Oil enters a hand pump through this part, which stands in the tank's floor, strains the oil and gives the inlet ball its seat. Heights in mm from the top of its copper washer.

1. The washer is 14 across, over a port M10 x 1 that ends at -11. A bore of 8 goes on down to -44.5.
2. There a 6 mm steel ball rests, when open, on the rim of a 5.2 hole. A light spring lifts it to shut against this part. It should travel 1 to 1.5.
3. While the pump delivers, oil at 40 MPa surrounds the part below the washer; inside it there is none.
4. A stock filter disc, 10 x 2, sits at the top.
5. The next valve's axis is 17 away, and the filler screw ends 45.5 above.
6. It is fitted from above with a socket.
7. 300 a year.

The ball decides the length. With the foot at -40, a 6 mm ball on a 90° seat 5 across travels 1.26 before it meets the rim below.

Pressure squeezes the tube from outside. At 7.9 outside and 5 inside, the hoop stress at the bore is 2 × 40 × 7.9² / (7.9² − 5²) = 133 MPa, easy for 42CrMo4. That steel also suits a seat that is hammered at every stroke. The part is turned, and the seat is lapped.

The 5 mm bore narrows to 3 for the last 7 mm, which leaves metal for the seat's cone. At the top a recess 10 x 2 holds the filter.

The head is 14 high. A round collar, 14 across and 2.5 thick, covers the whole washer, and above it a 12 mm hexagon leaves room for a socket beside the next valve.

CAD program (build123d, mm):

```python
"""Inlet tube. Holds the filter at its top, and seats the inlet ball at its foot."""

from math import copysign, radians, tan
from build123d import *

UP = (0, 0, 1)
DOWN = (0, 0, -1)
LOOSE = 0.1
EDGE = 0.5  # chamfer
DRILL_POINT = 118
PORT_PITCH = 1
RUN_OUT = {0.75: 1, 1: 1.5, 1.5: 2.5, 2: 4}  # by pitch: length of the groove in which a thread ends
UNDER_ROOT = {0.75: 0.6, 1: 0.8, 1.5: 1.15, 2: 1.5}  # by pitch: depth of that groove, and the chamfer at the tip
TANK_FLOOR = 72
DUCT_D = 3
PORT_M = 10
PORT_SHANK = 9
PORT_SPOT = 0.5  # the spot face that centres the washer
PORT_Z = TANK_FLOOR - PORT_SPOT
WASHER_D = 14
WASHER_T = 1
BALL_SEAT_D = 5
VALVE_BORE = 8
VALVE_HEX = 12
VALVE_CROWN = 0.8
VALVE_COLLAR_T = 2.5
VALVE_Z = PORT_Z + WASHER_T
INLET_SEAT_Z = 32.5
INLET_H = 14
INLET_BORE = 5
INLET_BORE_DEPTH = 47
FILTER_D = 10
FILTER_T = 2


def point_length(d, angle=DRILL_POINT):
    """How far a drill's point runs ahead of the diameter d."""
    return d / 2 / tan(radians(angle / 2))


def half_section(*corners):
    """The sketch of a turned shape, from corners (diameter, z)."""
    with BuildSketch(Plane.XZ) as sketch:
        Polygon(*[(d / 2, z) for d, z in corners], align=None)
    return sketch.sketch


def stepped(start, *steps):
    """The half section of a stepped shaft that begins at z = start; each step is (diameter, z of its end)."""
    corners, z = [(0, start)], start
    for d, end in steps:
        corners += [(d, z), (d, end)]
        z = end
    return half_section(*corners, (0, z))


def band(inner_d, outer_d, start, length):
    """The half section of a ring or groove."""
    return half_section((inner_d, start), (outer_d, start), (outer_d, start + length), (inner_d, start + length))


def hexagon(across_flats, plane):
    with BuildSketch(plane) as sketch:
        RegularPolygon(across_flats / 2, 6, major_radius=False)
    return sketch.sketch


def drill(at, way, *steps, flat=False):
    """Cuts a stepped hole; each step is (diameter, depth). It ends in a drill's point unless it is flat."""
    corners, z = [(0, 0)], 0
    for d, depth in steps:
        corners += [(d, z), (d, depth)]
        z = depth
    point = 0 if flat else point_length(steps[-1][0])
    section = half_section(*corners, (0, z + point))
    revolve(Plane(at, z_dir=way).location * section, Axis(at, way), mode=Mode.SUBTRACT)


def countersink(at, way, d):
    """Cuts a cone of 90 degrees."""
    section = half_section((0, 0), (d, 0), (0, d / 2))
    revolve(Plane(at, z_dir=way).location * section, Axis(at, way), mode=Mode.SUBTRACT)


def groove(d, depth, start, length):
    """Cuts a groove in a shank of diameter d, or, if the depth is negative, in a bore."""
    revolve(band(d - 2 * depth, d, start, length), Axis.Z, mode=Mode.SUBTRACT)


def thread_ends(builder, m, pitch, shoulder, tip):
    """Chamfers an outside thread's tip, and cuts the groove in which it ends at its shoulder."""
    chamfer(rims(builder, (m, tip)), UNDER_ROOT[pitch])
    groove(m, UNDER_ROOT[pitch], shoulder, copysign(RUN_OUT[pitch], tip - shoulder))


def rims(builder, *circles):
    """The round edges at each (diameter, z)."""
    return [
        edge
        for edge in builder.edges().filter_by(GeomType.CIRCLE)
        if any(abs(2 * edge.radius - d) < 1e-3 and abs(edge.arc_center.Z - z) < 1e-3 for d, z in circles)
    ]


def collared_head(height):
    """A hexagon on the collar of DIN 3852-1 form A, which covers the whole copper washer."""
    with BuildPart() as head:
        revolve(stepped(0, (WASHER_D, height)), Axis.Z)
        chamfer(rims(head, (WASHER_D, height)), VALVE_CROWN)
        extrude(hexagon(VALVE_HEX, Plane.XY), height, mode=Mode.INTERSECT)
        revolve(stepped(0, (WASHER_D, VALVE_COLLAR_T)), Axis.Z)
    return head.part


foot = INLET_SEAT_Z - VALVE_Z
with BuildPart() as tube:
    revolve(stepped(foot, (VALVE_BORE - LOOSE, -PORT_SHANK), (PORT_M, 0)), Axis.Z)
    thread_ends(tube, PORT_M, PORT_PITCH, 0, -PORT_SHANK)
    add(collared_head(INLET_H))
    chamfer(rims(tube, (VALVE_BORE - LOOSE, foot)), EDGE)
    drill((0, 0, INLET_H), DOWN, (FILTER_D, FILTER_T), (INLET_BORE, INLET_BORE_DEPTH))
    drill((0, 0, foot), UP, (DUCT_D, INLET_H - foot - INLET_BORE_DEPTH))
    countersink((0, 0, foot), UP, BALL_SEAT_D)

result = tube.part
```
